Under a drone's left wing hangs a carbon boom, 25 mm in diameter, with lift motors 255 mm ahead of and behind its middle; the pylon joins the two and houses four speed controllers, each 28 x 13 x 5 mm. From the boom's middle, the wing offers two flat lands 37.5 mm above the axis, 48 mm ahead and 58 mm behind, 8 mm long and 18 and 12 mm wide across the boom, each with an M3 thread facing down. A peg of 3 mm stands 6.5 mm outboard of the front thread. Leads come down from the wing 20 mm behind the middle and go on inside the boom. Each motor station lifts up to 18 N, perhaps one alone. The controllers need air. Fifty a year.

A streamlined hollow body with a long round socket is printed in PA12, standing on end so that the socket comes out round. The sleeve holds the boom over 180 mm, with 0.1 mm for glue.

The front station lifting alone, 207 mm ahead of the front bolt, pulls the rear one with 18 N x 207/106 = 35 N. Each bolt is tightened to 500 N on a 3 mm flange. A 9 mm washer spreads that to 9 MPa, which limits creep. The 500 N pass straight through the flange into the land; cross webs carry the boom's pull between each bolt and both flanks.

Only the two lands bear. The rest of the saddle stands 0.3 mm off the wing, so the seat doesn't depend on a printed curve.

The bolts go in from below through 6 mm passages across the boom. The controllers stand on edge in pairs, two ahead and two behind, on either side of a thin wall. Slots in the flanks, three of them 1 mm above the rear pair's upper edges and two behind it, let air in; none lies beside a controller, so the cooling of both pairs is to be tested, the front pair's above all. A hole for the peg keeps a pylon for the other side from fitting.

The model, in build123d:

```python
"""Left pylon."""

import math
from dataclasses import dataclass
from functools import cache
from build123d import *

UP, DOWN, AHEAD, AFT, LEFT, RIGHT = (Vector(v) for v in ((0, 0, 1), (0, 0, -1), (1, 0, 0), (-1, 0, 0), (0, 1, 0), (0, -1, 0)))
SKIN = 0.8
BOND = 0.1  # glue line
TRAILING_EDGE = 1.0
CLEAR = {2: 2.4, 2.5: 2.9, 3: 3.4, 4: 4.5}  # clearance holes, by thread
ROOT_Y, WING_Z = 75, 169
WING_SPLIT = 365  # a wing is longer than the printer
TIP_THICK = 0.035  # thickness over chord at the very end
BOOM_Y = 258
BOOM_Z = 125
BOOM_D = 25
PYLON_BOLTS = (48, -58)
PYLON_FOOT, PYLON_FLANGE, PYLON_WASHER = 37.5, 3, (9, 3.2, 0.8)  # the lands' height over the boom's axis; the flange's thickness; ISO 7093 M3
PYLON_LANDS, PYLON_BOSS_D, SADDLE_GAP = (18, 12), 8, 0.3  # the lands' widths across the boom, and their length; the saddle stands clear, so that only they bear
KEY_WAY_D = 6  # the bolts go in through the boom
PYLON_KEY = (6.5, 3, 1.8)  # a peg outboard of the front bolt keeps the other side's pylon off: its offset, diameter and length
PYLON_SLEEVE = (-104, 68, 76, 13.5, 15)  # from x, collar from x, to x, radius, the collar's radius
PYLON_FIN = ((5, 73, -101, 12.4), (14, 72, -99, 11.6), (23, 66, -96, 10.8), (33, 65, -95, 10.6), (43, 69, -95, 11.2), (53, 74, -96, 12.4))  # height over the boom, nose, tail, half width
PYLON_VENTS = (-72, -66, -46, -40, -34)
LEAD_SLOT = (-22, 12, 10)  # in the boom's top: from x, to x, width
ESC, ESC_X, ESC_Z = (28, 5, 13), (28, -38), 23  # speed controllers


@dataclass(frozen=True)
class Panel:
    """A straight-tapered flying surface along y, with one hinged flap and its servo."""

    span: float
    lead: tuple  # x of the leading edge at root and tip
    trail: tuple
    rise: float
    thick: float
    camber: float
    hinge: tuple  # (x, y) of the hinge line's ends
    horn_y: float  # along the hinge
    servo: tuple  # the servo's shaft: ahead of the hinge, and above it

    def row(self, y):
        f = y / self.span
        return (y, self.lead[0] + f * (self.lead[1] - self.lead[0]), self.trail[0] + f * (self.trail[1] - self.trail[0]), f * self.rise, self.thick)

    def middle(self, x, y):
        """The point of the camber line at x, y."""
        _, lead, trail, rise, _ = self.row(y)
        u = (lead - x) / (lead - trail)
        return Vector(x, y, rise + 4 * self.camber * (lead - trail) * u * (1 - u))

    def half(self, x, y):
        _, lead, trail, _, thick = self.row(y)
        return foil_half((lead - x) / (lead - trail), lead - trail, thick)

    def body(self, y0, y1, wall=0.0):
        return Solid.make_loft([foil(foil_points(self.row(y), self.camber, wall)) for y in (y0, y1)], ruled=True)

    def tip(self, sizes, wall=0.0, count=9):
        """The rounded end beyond the span; with a wall, the room in it."""
        length, nose, tail, upturn, squareness = sizes
        outlines = []
        for k in range(7 if wall else count + 1):
            u = 1 - (1 - k / count) ** 2
            y, lead, trail, rise, thick = self.row(self.span + u * length)
            lead -= nose * (1 - math.sqrt(1 - 0.96 * u**squareness)) / 0.8
            trail, rise, thick = trail - tail * u**2, rise + upturn * u**3, thick - (thick - TIP_THICK) * u**2.2
            front, back, chord = lead - (2.8 + 10 * u**2) * wall, trail + (15 + 14 * u**2) * wall, lead - trail
            points = foil_points((y, front, back, rise, (thick * chord - (2.4 + 1.2 * u**2) * wall) / (front - back)), 0)
            outlines.append(foil([p + UP * 4 * self.camber * (lead - p.X) * (p.X - trail) / chord for p in points]))
        return Solid.make_loft(outlines)

    @property
    def hinge_length(self):
        return (self.middle(*self.hinge[1]) - self.middle(*self.hinge[0])).length

    @property
    def frame(self):
        """The flap's axes: y along the hinge, x forward along its chord."""
        start, end = (self.middle(*p) for p in self.hinge)
        along, ahead = (end - start).normalized(), start - self.middle(self.row(start.Y)[2], start.Y)
        up = ahead.cross(along).normalized()
        return Plane(start, x_dir=along.cross(up), z_dir=up).location


WING = Panel(span=625, lead=(84, 64), trail=(-112, -88), rise=15, thick=0.125, camber=0.02, hinge=((-73, WING_SPLIT), (-66, 625)), horn_y=62, servo=(42, -3.5))


def block(x0, x1, y0, y1, z0, z1):
    return Solid.make_box(x1 - x0, y1 - y0, z1 - z0, Plane((x0, y0, z0)))


def rod(start, end, d):
    way = Vector(end) - Vector(start)
    return Solid.make_cylinder(d / 2, way.length, Plane(start, z_dir=way))


def foil_half(u, chord, thick):
    """Half thickness of a NACA four-digit section at u of its chord."""
    return 5 * thick * chord * (0.2969 * math.sqrt(u) - 0.126 * u - 0.3516 * u**2 + 0.2843 * u**3 - 0.1036 * u**4) + u * TRAILING_EDGE / 2


def foil_points(row, camber, wall=0.0, count=12):
    """Points from the trailing edge under the section, round its nose and back; with a wall, those of its inside."""
    y, lead, trail, rise, thick = row
    chord, end = lead - trail, 1.0

    def point(turn):
        u = 1 - math.cos(turn)
        return Vector(lead - u * chord, y, rise + 4 * camber * chord * u * (1 - u) + math.copysign(foil_half(u, chord, thick), turn))

    while wall and foil_half(end, chord, thick) < wall + 0.4:
        end -= 0.002
    turns = [math.acos(1 - end) * k / count for k in range(-count, count + 1)]
    if not wall:
        return [point(t) for t in turns]
    return [point(t) + Vector(0, 1, 0).cross(point(t - 0.005) - point(t + 0.005)).normalized() * wall for t in turns]


def foil(points):
    return Wire([Edge.make_spline(points, parameters=list(range(len(points)))), Edge.make_line(points[-1], points[0])])


def prism(outline, start, end):
    """A flat outline, drawn out along its normal from start to end."""
    face = outline.faces()[0] if not isinstance(outline, Wire) else Face(outline)
    way = max((UP, LEFT, AHEAD), key=lambda v: abs(v.dot(face.normal_at())))
    return Solid.extrude(face.moved(Location(way * (start - way.dot(face.center())))), way * (end - start))


def facing(at, way):
    """A place whose z points along way."""
    return Plane(at, z_dir=way).location


WING_AT = Pos(0, ROOT_Y, WING_Z)
PYLON_AT = Pos(0, BOOM_Y, BOOM_Z)
PYLON_INSERTS = [facing((x, BOOM_Y, BOOM_Z + PYLON_FOOT), DOWN) for x in PYLON_BOLTS]
PYLON_KEY_AT = Pos(0, PYLON_KEY[0], 0) * PYLON_INSERTS[0]


def pylon_lands(grow, z0, z1):
    """The two lands that carry a pylon, in its axes."""
    with BuildSketch() as plan:
        for x, width in zip(PYLON_BOLTS, PYLON_LANDS):
            with Locations((x, 0)):
                SlotOverall(width + 2 * grow, PYLON_BOSS_D + 2 * grow, rotation=90)
    return [prism(face, z0, z1) for face in plan.sketch.faces()]


def fin_outline(z, nose, tail, half, wall=0.0):
    """The pylon's streamlined section; with a wall, its inside."""
    length = nose - tail - 2
    side = []
    for k in range(11):
        u = (1 - math.cos(k * math.pi / 10)) / 2 * (0.97 if wall else 1)
        at, behind = (Vector(nose - t * length, half * math.sqrt(1 - max(1 - t / 0.13, 0) ** 2) * (1 - 0.93 * max((t - 0.5) / 0.5, 0) ** 2.2), z) for t in (u, u + 1e-6))
        side.append(at + UP.cross(behind - at).normalized() * wall * (1 + 0.3 * (u < 0.05)))
    halves = [Edge.make_spline([(p.X, s * p.Y * bool(k), z) for k, p in enumerate(side)], [(0, 0.85 * s * half, 0), (-1, -0.3 * s, 0)], parameters=list(range(len(side))), scale=False) for s in (1, -1)]
    return Wire([*halves, Edge.make_line(halves[0] @ 1, halves[1] @ 1)])


@cache
def make_pylon():
    """Holds the boom under the wing, and houses four speed controllers."""
    back, collar, front, radius, collar_radius = PYLON_SLEEVE
    seat, (washer_d, _, washer_t) = PYLON_FOOT - PYLON_FLANGE, PYLON_WASHER
    with BuildPart() as nests:  # each washer slides in under its flange, from the pylon's middle
        for x in PYLON_BOLTS:
            with BuildSketch(Plane.XY.offset(seat)):
                with Locations((x - math.copysign(2, x), 0)):
                    SlotCenterToCenter(4, washer_d + 0.4)
            extrude(amount=-washer_t - 0.4)
    with BuildPart() as room:
        add(Solid.make_loft([fin_outline(*row, SKIN) for row in PYLON_FIN]))
        add([rod((back, 0, 0), (front, 0, 0), 2 * radius - 0.2), *(rod((x, 0, z), (x, 0, PYLON_FOOT - 1), d) for x in PYLON_BOLTS for z, d in ((0, KEY_WAY_D + 2 * SKIN), (seat - washer_t, washer_d + 2))),
             *(block(x - washer_d / 2 - 1.2, x + washer_d / 2 + 1.2, -20, 20, seat, PYLON_FOOT) for x in PYLON_BOLTS), *pylon_lands(1.1, PYLON_FOOT - 1, 60),
             *(block(x - 0.5, x + 0.5, -20, 20, ESC_Z + 2, 60) for x in PYLON_BOLTS),  # cross webs spread each bolt's load into both flanks
             *(block(x - ESC[0] / 2, x + ESC[0] / 2, -0.5, 0.5, 0, ESC_Z + ESC[2] / 2) for x in ESC_X)], mode=Mode.SUBTRACT)
    with BuildPart() as pylon:
        with BuildSketch():
            Polygon((back, 0), (back, radius), (collar - 5, radius), (collar, collar_radius), (front - 1, collar_radius), (front, collar_radius - 1), (front, 0), align=None)
        revolve(axis=Axis.X)
        add(Solid.make_loft([fin_outline(*row) for row in PYLON_FIN]))
        add(room.part, mode=Mode.SUBTRACT)
        add([PYLON_AT.inverse() * WING_AT * Pos(0, 0, -SADDLE_GAP) * WING.body(BOOM_Y - ROOT_Y - 30, BOOM_Y - ROOT_Y + 30), block(back, -70, -20, 20, 49.5, 60)], mode=Mode.SUBTRACT)
        add([rod((back - 1, 0, 0), (front + 1, 0, 0), BOOM_D + 2 * BOND), lead_slot(radius + 1),
             *(rod((x, 0, -collar_radius), (x, 0, z), d) for x in PYLON_BOLTS for z, d in ((seat - washer_t, KEY_WAY_D), (60, CLEAR[3]))), *nests.part.solids(),
             *pylon_lands(0.2, PYLON_FOOT, 60), PYLON_AT.inverse() * PYLON_KEY_AT * rod((0, 0, PYLON_KEY[2] + 0.4), (0, 0, -1), PYLON_KEY[1] + 0.6)], mode=Mode.SUBTRACT)
        with BuildSketch(Plane.XZ):  # cooling slots
            with Locations(*[(x, ESC_Z + 12) for x in PYLON_VENTS]):
                SlotOverall(9, 2.5, rotation=90)
        extrude(amount=15, both=True, mode=Mode.SUBTRACT)
    return pylon.part


def lead_slot(height):
    with BuildSketch() as plan:
        with Locations(((LEAD_SLOT[0] + LEAD_SLOT[1]) / 2, 0)):
            RectangleRounded(LEAD_SLOT[1] - LEAD_SLOT[0], LEAD_SLOT[2], 3)
    return prism(plan.sketch, 0, height)


result = make_pylon()
```
